This is the main spring of a left prosthetic foot. It runs from a clamp at the ankle to the toes and stores energy as the wearer rolls forward.

Datum: centre of the ankle dome's top; x toward the toes, z up.

- Clamp: insulating covers leave a space 41.1 mm wide, from x = −27.5 to −16.5, with its closed end at z = −11.95 and 5 mm corners. The clamp ends at z = −61. Sleeves of 8.5 mm diameter cross it at z = −21 and −33.
- Heel spring: its flat top passes through x = 85.8, z = −135.8 and falls 12.5° toward the toes. Two 8.3 mm barrels stand there at y = ±17.
- Load: 1472 N upward, 40 mm ahead of the barrels; twice that in a stumble.
- Forefoot give: at least 20 mm with 1472 N shared by both sides, which must also yield separately.
- A 6 mm sandal strap must reach 30 mm back beside the big toe.
- Shell: 80 mm wide inside; toes at most 88 mm ahead of the barrels.
- Salt water; 600 a year.

The load makes 1472 × 0.145 = 213 N m just below the clamp, and the blade must still bend a long way. That calls for carbon-epoxy prepreg, at 90 GPa and 1000 MPa; bakelite would break.

At z = −80 the blade is 7.9 mm thick and 46 mm wide net, so it sees 213,000 / (46 × 7.9²/6) = 445 MPa, or 890 MPa in a stumble. It thins to 4.8 mm at the barrels and about 3 mm at the toes as the moment falls. With the clamp taken as rigid, the sum of lever²/I along the blade is about 1250 per mm, so the give at the ball is 1472 / 90,000 × 1250 = about 20.4 mm, just over the 20 mm asked. Both this give and the 890 MPa of a stumble are to be tested. A blade 8.8 mm thick at z = −83 and 5.4 mm at the barrels would see only 370 MPa, but its sum is about 890 per mm and its give about 15 mm, 5 mm short. So the blade is about 11% thinner than that from the bend to the ball, with 7.8 mm at z = −83. The thickness comes off the top face, because the underside is the heel spring's seat.

This puts the blade's front face 0.2 mm further back at z = −70, and 0.9 mm at z = −76, than the thicker blade's. The designer of the soft collar that grips the blade there is asked to bring its front wall back by as much.

The side profile is constant across the width, so the plies curve one way only in a matched tool. Outline, holes and slit are cut after the cure.

The 1.5 mm slit separates the two sides. It ends in the lower 8.7 mm clamp hole, which keeps holes out of the full moment, and at the front it runs into the strap notch. The top edge has a 0.8 mm round.

CAD program (build123d, mm):

```python
"""Keel."""

from math import cos, radians, sin
from build123d import *

REACH = 250  # longer than any piece
BACK_X = -33
CHANNEL_TOP = -11
SCREW_Z = (-21, -33)
SHIM_RIM = 1
TANG_HOLE = 8.7
SHANK_X, SEAT_T, BALL_W = -16.5, 4.8, 73
TANG_T, TANG_W, TANG_R = 11, 41, 5  # short inner plies thicken the blade's upper end from behind
SEAT_X, SEAT_Z, SEAT_SLOPE = 86.87, -131.09, 12.5
BEND_Z, KNEE_TOP = -77.8, (-4.5, -104)  # the front face bends in two steps, so that the knee is thin enough to give and evenly stressed
KEEL_TOP, KEEL_TOP_R = [(-45, 0), (36, 0), (92, 14.8)], [30, 48, 220, 205]
PAD_Z, KNEE_UNDER = -63, (-17.5, -106.5)
KEEL_UNDER, KEEL_UNDER_R = [(-55, -SEAT_T), (25, -SEAT_T), (92, 11.6)], [90, 56, 200, 120]
KEEL_EDGE_R = 0.8
TRIM_ANGLE = 25  # the waist is trimmed along this slope, which lies between the shank's normal and the seat's
WAIST, WAIST_R = [(54, TANG_W / 2), (70, 25.5), (96, 28.7), (168, BALL_W / 2)], [45, 80, 400, 150]  # (down the trim plane, half width)
BIG_TOE, BIG_TOE_R = [(48, -BALL_W / 2), (72, -31), (83, -22), (81.5, -14.5), (46, -15.5)], [90, 30, 5, 2.5]
NOTCH_ROOT, NOTCH_R = (46, -8), 3.4
LESSER_TOES, LESSER_TOES_R = [(83.5, 1), (84, 13), (66, 29), (47, BALL_W / 2)], [2.5, 14, 45, 55]
SLIT_W, SLIT_BEND, SLIT_BEND_R = 1.5, [(24, 0), (40, -12.5), (50, -12.5)], [22, 10]
SLIT_END_Z = SCREW_Z[-1]  # it ends in the lower screw's hole, inside the clamp, so that no hole lies in the full moment
BOLT_Y = 17
BARREL_HOLE = 8.5


def sloped(origin, angle):
    """A plane whose normal leans from z toward the toes."""
    return Plane(origin, x_dir=(cos(radians(angle)), 0, -sin(radians(angle))), z_dir=(sin(radians(angle)), 0, cos(radians(angle))))


SEAT = sloped((SEAT_X, 0, SEAT_Z), SEAT_SLOPE)
TRIM = sloped((0, 0, 0), 90 - TRIM_ANGLE)
SHANK_BACK_X = SHANK_X - TANG_T
TANG_TOP = CHANNEL_TOP - SHIM_RIM
BOLTS = [(0, -BOLT_Y), (0, BOLT_Y)]
SCREWS = [(0, z) for z in SCREW_Z]


def on_seat(along, above):
    point = SEAT.from_local_coords((along, 0, above))
    return point.X, point.Z


def mirrored(half):
    return [(x, -y) for x, y in reversed(half)]


def keel_side(top=TANG_TOP):
    """The laminate from the side. Inner plies drop out toward the toes, so it thins from 11 to 3."""
    with BuildSketch(Plane.XZ) as side:
        with BuildLine():
            FilletPolyline((SHANK_X, top), (SHANK_X, BEND_Z), KNEE_TOP, *(on_seat(*p) for p in KEEL_TOP), radius=KEEL_TOP_R)
            FilletPolyline((SHANK_BACK_X, top), (SHANK_BACK_X, PAD_Z), KNEE_UNDER, *(on_seat(*p) for p in KEEL_UNDER), radius=KEEL_UNDER_R)
            Line((SHANK_X, top), (SHANK_BACK_X, top))
            Line(on_seat(*KEEL_TOP[-1]), on_seat(*KEEL_UNDER[-1]))
        make_face()
    return side.sketch


def waist_outline():
    half = [(-TANG_W, TANG_W / 2), *WAIST, (REACH, BALL_W / 2)]
    with BuildSketch(TRIM) as outline:
        with BuildLine():
            FilletPolyline(*half, *mirrored(half), radius=[0, *WAIST_R, 0, 0, *WAIST_R[::-1], 0], close=True)
        make_face()
    return outline.sketch


def toe_outline():
    with BuildSketch(SEAT) as outline:
        with BuildLine():
            FilletPolyline((-REACH, -BALL_W / 2), *BIG_TOE, NOTCH_ROOT, *LESSER_TOES, (-REACH, BALL_W / 2),
                           radius=[0, *BIG_TOE_R, NOTCH_R, NOTCH_R, *LESSER_TOES_R, 0], close=True)
        make_face()
    return outline.sketch


def slit_bend():
    """Where the slit leaves the middle and crosses into the sandal notch."""
    with BuildSketch(SEAT) as outline:
        with BuildLine():
            FilletPolyline((0, 0), *SLIT_BEND, radius=SLIT_BEND_R)
            offset(amount=SLIT_W / 2, side=Side.BOTH)
        make_face()
    return outline.sketch


def rim_of(faces):
    """The edges that bound a run of faces."""
    edges = [edge for face in faces for edge in face.edges()]
    return ShapeList(edge for edge in edges if edges.count(edge) == 1)


def keel_blade():
    with BuildPart() as blade:
        extrude(keel_side(), amount=BALL_W, both=True)
        extrude(waist_outline(), amount=REACH, both=True, mode=Mode.INTERSECT)
        extrude(toe_outline(), amount=REACH, both=True, mode=Mode.INTERSECT)
    return blade.part


def keel_rim(blade):
    """The edge of the top face: down one side, round the toes and up the other."""
    top = blade.faces().filter_by(lambda f: abs(f.normal_at().Y) < 1e-6 and min(f.normal_at().X, f.normal_at().Z) > -0.1)
    return rim_of(top.sort_by(Axis.Z)[:-1]).sort_by(Axis.Z)[:-1]


blade = keel_blade()
with BuildPart() as keel:
    add(blade)
    fillet(keel_rim(keel.part), KEEL_EDGE_R)
    with BuildSketch(Plane.YZ), Locations((0, TANG_TOP)):
        Rectangle(BALL_W, TANG_R, align=(Align.CENTER, Align.MAX))
        RectangleRounded(TANG_W, TANG_W, TANG_R, align=(Align.CENTER, Align.MAX), mode=Mode.SUBTRACT)
    extrude(amount=BACK_X, mode=Mode.SUBTRACT)
    with Locations((SEAT_X + SLIT_W, 0, SLIT_END_Z)):
        Box(REACH, SLIT_W, REACH, align=(Align.MAX, Align.CENTER, Align.MAX), mode=Mode.SUBTRACT)
    extrude(slit_bend(), amount=3 * SEAT_T, both=True, mode=Mode.SUBTRACT)
    with Locations(Plane.YZ), Locations(*SCREWS):
        Hole(TANG_HOLE / 2)
    with Locations(SEAT), Locations(*BOLTS):
        Hole(BARREL_HOLE / 2)

result = keel.part
```
